Please design the core of a robot fingertip; 400 are needed a year. It must carry 0.3 kg at its end, and it is where the finger's tendon is anchored.

Distances are y from the pad surface to the back and z from the knuckle axle. The end joint is a flexure with its middle at y 10.5, z 69: 22.8 mm wide, 1.8 mm thick, 8 mm free, with a 3.2 mm bulb 2.8 mm beyond the free part and a snap bead near one end of the bulb. It is moulded flat and has to hold the finger open against a slack tendon. The joint curls by 90°.

The tendon is a 1 mm monofilament, pulled with up to 113 N. It arrives from the pad side at about y 5 and ends in a knot, which the lab must be able to reach to replace the line. A TPU skin, 1.5 mm thick, is moulded over the pad and round the end. The skinned tip may reach z 110.

Moulding the skin on needs a core that bears the melt, and the tendon needs a firm seat for its knot. Solid PA12 from the powder printer gives both, with the keyhole and the slanted hole made in the same step.

The skinned tip runs from z 73 to z 106.5 and narrows from 23 to 19 mm. The core stays 1.5 mm inside it on the pad side and round the end. The skin's rim lies 6 mm deep at the joint and 12 mm deep at the end, so it wraps the part that touches things first.

The 2 mm tendon hole climbs from y 5.3 to y 8.5 and opens into a 5 mm pocket at z 93. The pocket is open at the back, so the knot can be tied and replaced without touching the skin. Where the line enters, the lip has a 3 mm radius. The keyhole leans 10° toward the pad, which preloads the flat flexure.

CAD program (CadQuery, mm):

```python
"""Finger tip bone."""

from math import cos, radians, sin
import cadquery as cq

TENDON_HOLE_D = 2
SKIN = 1.5
DRAFT = 1
FLEXURE_T, FLEXURE_GAP, BULB_D, BULB_IN, KEYHOLE_PLAY, LAND = 1.8, 8, 3.2, 2.8, 0.2, 0.9  # about a fifth of strain at full curl
PRELOAD = 10  # each keyhole leans so far toward the pad: the flat flexure is bent even in a straight digit, and keeps the tendon taut
BEAD_D, BEAD_W, BEAD_IN = 4.1, 2, 2.5  # a bead near the end of each bulb snaps in as the flexure slides home
DIP = (10.5, 69)  # the flexure's middle
FLEXURE_W = 22.8

FRONT, BACK = DIP[0] - FLEXURE_T / 2 - LAND, 15
Z0, Z1 = DIP[1] + FLEXURE_GAP / 2, 106.5
WIDTHS, CAP, RADIUS, NOSE = (23, 19), (6, 12), 2.4, 3.5
TENDON, LIP_Z = ((5.3, 74), (8.5, 93)), 79.3
TENDON_BOSS_D = 4
KNOT_D = 5
LIP_R = 3


def phalanx_body(inset=0):
    """The outside of a phalanx, or with an inset the room inside its skin."""

    def half(z):
        return (WIDTHS[0] + (WIDTHS[1] - WIDTHS[0]) * (z - Z0) / (Z1 - Z0)) / 2 - inset

    side = (
        cq.Workplane("YZ", origin=(-WIDTHS[0], 0, 0))
        .polyline([(FRONT, Z0), (1.5, 80.5), (7.5, Z1 + 1), (BACK, Z1 + 1), (BACK, Z0)])
        .close()
    )
    if inset:
        side = side.offset2D(-inset, "intersection")
    side = side.extrude(2 * WIDTHS[0]).edges("<Y").fillet(1.6 * RADIUS - inset)

    low, end = Z0 - 2, Z1 - inset
    plan = (
        cq.Sketch()
        .polygon([(-half(low), low), (half(low), low), (half(end), end), (-half(end), end), (-half(low), low)])
        .vertices(">Y")
        .fillet(NOSE - inset)
    )
    drafted = cq.Workplane("XZ", origin=(0, BACK, 0)).placeSketch(plan).extrude(BACK + 1, taper=DRAFT)
    body = side.intersect(drafted)

    faces = body.faces().vals()
    flanks = [e for f in faces if -0.1 < f.normalAt().y < -0.01 for e in f.Edges()]
    pad = [e for f in faces if f.normalAt().y < -0.3 for e in f.Edges()]
    rim = [e for e in pad if any(e.isSame(other) for other in flanks)]
    return body.newObject(rim).fillet(RADIUS - inset)


def along_tendon(d):
    """The tendon's hole, or the boss round it. At a notch its lip rolls away toward the pad, where the tendon bends as the digit curls."""
    start, end = (cq.Vector(0, *p) for p in TENDON)
    run = end - start
    rod = cq.Workplane(cq.Plane(start, xDir=(1, 0, 0), normal=run)).circle(d / 2).extrude(run.Length + 0.4)
    spot = start + run * ((LIP_Z - start.z) / run.z)
    bend = LIP_R + TENDON_HOLE_D / 2
    lip = (
        cq.Workplane(cq.Plane(spot, xDir=(1, 0, 0), normal=run * -1))
        .circle(d / 2 - 0.1)
        .revolve(80, (0, bend, 0), (-1, bend, 0))
    )
    return rod.union(lip)


def bone_room(far=60, past=45):
    """Where a phalanx has no skin: behind the rim, inside, and round the tendon."""
    slope = (CAP[1] - CAP[0]) / (Z1 - Z0)
    return (
        cq.Workplane("YZ", origin=(-30, 0, 0))
        .polyline([(CAP[0] - past * slope, Z0 - past), (CAP[1] + past * slope, Z1 + past), (far, Z1 + past), (far, Z0 - past)])
        .close()
        .extrude(60)
        .union(phalanx_body(SKIN))
        .union(along_tendon(TENDON_BOSS_D))
    )


def keyhole(width):
    """The flexure slides in from +x."""
    bore = BULB_D + KEYHOLE_PLAY
    lean = radians(PRELOAD)
    plane = cq.Plane((0, DIP[0], Z0), xDir=(0, cos(lean), sin(lean)), normal=(1, 0, 0))
    start = cq.Workplane(plane).workplane(offset=-width)
    web = start.center(0, (BULB_IN - 1) / 2).rect(FLEXURE_T + KEYHOLE_PLAY, BULB_IN + 1).extrude(2 * width)
    bulb = cq.Workplane(plane).workplane(offset=-width).center(0, BULB_IN).circle(bore / 2).extrude(2 * width)

    middle, x = plane.toWorldCoords((0, BULB_IN, 0)), cq.Vector(1, 0, 0)
    mouth = cq.Solid.makeCone(bore / 2 - 0.1, bore / 2 + 0.5, 1.2, middle + x * (width / 2 - 0.7), x)
    hole = web.union(bulb).union(cq.Workplane(obj=mouth))
    for out in (x, x * -1):
        bead = cq.Solid.makeCone(
            (BEAD_D + KEYHOLE_PLAY) / 2, bore / 2 - 0.1, BEAD_W / 2 + 0.1, middle + x * (width / 2 - BEAD_IN), out
        )
        hole = hole.union(cq.Workplane(obj=bead))
    return hole


# the tendon's knot
knot = cq.Workplane(
    cq.Plane((0, TENDON[-1][0] - 1.5, TENDON[-1][1]), xDir=(1, 0, 0), normal=(0, 1, 0))
).circle(KNOT_D / 2).extrude(12)

result = (
    phalanx_body()
    .intersect(bone_room())
    .cut(along_tendon(TENDON_HOLE_D))
    .cut(keyhole(FLEXURE_W))
    .cut(knot)
)
```
